This second-stage wheel of a micro servo turns round a fixed hood, 4.6 mm across, that rises 2.75 mm above the gear deck on the wheel's own axis. A 7-tooth steel pinion of module 0.3, 20°, shifted +0.6, drives it at 27:7 from 5.1 mm away, with full teeth 0.9 to 2.1 mm above the deck. Below, another wheel's top lies at 0.9 mm.

The wheel must be fixed to an output pinion above the hood, whose 2.02 mm stubs lie at 2.95 to 3.75 mm. Over it, at 4.05 mm, passes the third wheel, and a 1.6 mm collar stands on the neighbouring axis above 2.2 mm. It transmits about 29 N mm at stall in grease, and 20,000 are needed a year.

The driven teeth must lie beside the hood while the fixing lies above it, so the wheel is a cup with its mouth down. Its 5 mm bore clears the hood by 0.2 mm all round. A 0.8 mm web over the top presses onto the pinion's stubs with its 2.0 mm bore.

The 27 teeth are 0.9 mm wide and start 1.2 mm above the deck, leaving 0.3 mm over the wheel below. Above the teeth, the cup narrows to 6.4 mm, inside their root circle, so the hob runs out freely.

The tooth force is 29 / 4.05 = 7 N. I estimate 980 MPa contact pressure, still to be tested, and therefore use 42CrMo4 steel. The cup is turned from bar with its mouth outward, then hobbed.

CAD program (FreeCAD, mm):

```python
"""Second wheel. Its teeth lie low, round the hood; its web, over the hood, is pressed on the pinion. Origin under the teeth, 1.2 mm above the gear deck."""

import math
import FreeCAD as App
import Part
from FreeCAD import Vector

DECK_TOP = 16.5
HOOD_TOP = 19.25
STAGES = [(0.3, 7, 27, 0.04), (0.3, 7, 27, 0.03), (0.3, 7, 27, 0.025), (0.3, 8, 29, 0.015)]
PRESSURE_ANGLE, SHIFT, TOPPING = 20, 0.6, 0.2
WHEEL_GAP = 0.3
WHEEL_W, WHEEL_BORE = (0.7, 0.9, 1.4), (2, 2, 2.5)  # first, second and third wheel
CUP_BORE, CUP_D, CUP_WEB = 5, 6.4, 0.8  # the second wheel is a cup that hangs round the hood
COLLAR = 0.2
FIRST_WHEEL_Z = DECK_TOP + COLLAR
SECOND_WHEEL_Z = FIRST_WHEEL_Z + WHEEL_W[0] + WHEEL_GAP
CUP_H = HOOD_TOP + COLLAR + CUP_WEB - SECOND_WHEEL_Z


def polar(radius, angle):
    return Vector(radius * math.cos(math.radians(angle)), radius * math.sin(math.radians(angle)), 0)


def tip_d(module, teeth, shift):
    """Pinions are topped, so that their shifted teeth keep a land."""
    return module * (teeth + 2 + 2 * shift - (2 * TOPPING if shift > 0 else 0))


def wheel_of(stage):
    return STAGES[stage][0], STAGES[stage][2], -SHIFT, STAGES[stage][3]


def gear_outline(module, teeth, shift, backlash):
    """Involute spur teeth, the first one on +x."""
    alpha = math.radians(PRESSURE_ANGLE)
    base, tip, root = module * teeth / 2 * math.cos(alpha), tip_d(module, teeth, shift) / 2, module * (teeth / 2 - 1.25 + shift)
    foot = max(base, root)
    pitch = 360 / teeth

    def flank(radius, side):
        roll = math.acos(min(base / radius, 1))
        half = (math.pi / 2 + 2 * shift * math.tan(alpha) - backlash / module) / teeth + math.tan(alpha) - alpha - math.tan(roll) + roll
        return polar(radius, side * math.degrees(half))

    def tooth_side(side):
        curves = [Part.LineSegment(flank(root, side), flank(foot, side))]
        for start, end in ((foot, (3 * foot + tip) / 4), ((3 * foot + tip) / 4, tip)):
            curves.append(Part.Arc(*[flank(r, side) for r in (start, (3 * start + 2 * end) / 5, end)]))
        return curves

    next_tooth = App.Rotation(Vector(0, 0, 1), pitch).multVec(flank(root, -1))
    tooth = tooth_side(-1)
    tooth.append(Part.Arc(flank(tip, -1), Vector(tip, 0, 0), flank(tip, 1)))
    tooth += reversed(tooth_side(1))
    tooth.append(Part.Arc(flank(root, 1), polar(root, pitch / 2), next_tooth))

    edges = [curve.toShape().rotated(Vector(0, 0, 0), Vector(0, 0, 1), i * pitch) for i in range(teeth) for curve in tooth]
    return Part.Face(Part.Wire(edges))


wheel = gear_outline(*wheel_of(1)).extrude(Vector(0, 0, WHEEL_W[1]))
wheel = wheel.fuse(Part.makeCylinder(CUP_D / 2, CUP_H)).removeSplitter()
wheel = wheel.cut(Part.makeCylinder(CUP_BORE / 2, CUP_H - CUP_WEB))
wheel = wheel.cut(Part.makeCylinder(WHEEL_BORE[1] / 2, CUP_H))

result = wheel
Part.show(result)
```
